Oil drips from the rack of our floor track and must not run down the beam. Please design the tray that catches it along the middle of the beam. Two lengths, end to end, cover the middle 2,000 mm. Outer trays with closed ends carry on from there, and all joints are butted in sealant. The trays are bedded in the same oil-proof sealant, which also fills the gap to the rack strip.

Datum: the inner edge of the rail strip, on the beam's flat top. The rack strip begins at 97 mm. Both strips have a 3 mm weld along their foot. The rack overhangs: its tooth tips are at 92 mm and its underside is 10 mm above the beam. A pinion passes 11 mm above the beam. The tray carries no load but oil. We need 120 a year.

The tray only has to hold a film of oil under a 10 mm gap, so 1 mm galvanised sheet is enough. It is laser-cut and bent to a channel 1,000 mm long.

It is 88 mm wide and stands from 6 to 94 mm. That leaves 6 mm beside the rail strip and 3 mm beside the rack strip, just enough for the weld there. The inner face of the rack-side lip is then at 93 mm, 1 mm behind the tooth tips, and a drop from a tip falls inside. The other 4 mm of the overhang lie over the lip and the gap behind it. The sealant must therefore fill that gap to the top of the lip and slope down towards the tray, or oil from there would reach the beam.

The lips are 7 mm high, which leaves 3 mm under the rack and 4 mm under the pinion. Both bends have a 1 mm inner radius. The ends stay open, so oil can run on into the closed outer trays. Filled to the lips, one length holds about 86 x 6 x 1,000 mm, half a litre.

The part in CadQuery (millimetres):

```python
"""Middle tray. y = 0 is the middle of its width, 50 mm from the rail strip's inner edge; z = 0 is the beam's top."""

import cadquery as cq

BEAM_L = 4000
TRAY_L = BEAM_L / 4
TRAY_W = 88
TRAY_H = 7
TRAY_T = 1


def channel(length, width, height, t):
    """A sheet bent to a U with an inner radius of one thickness."""
    outside = (
        cq.Workplane("XY")
        .box(length, width, height, centered=(False, True, False))
        .edges("|X and <Z")
        .fillet(2 * t)
    )
    inside = (
        cq.Workplane("XY", origin=(0, 0, t))
        .box(length, width - 2 * t, height - t, centered=(False, True, False))
        .edges("|X and <Z")
        .fillet(t)
    )
    return outside.cut(inside)


tray = channel(TRAY_L, TRAY_W, TRAY_H, TRAY_T)

result = tray
```
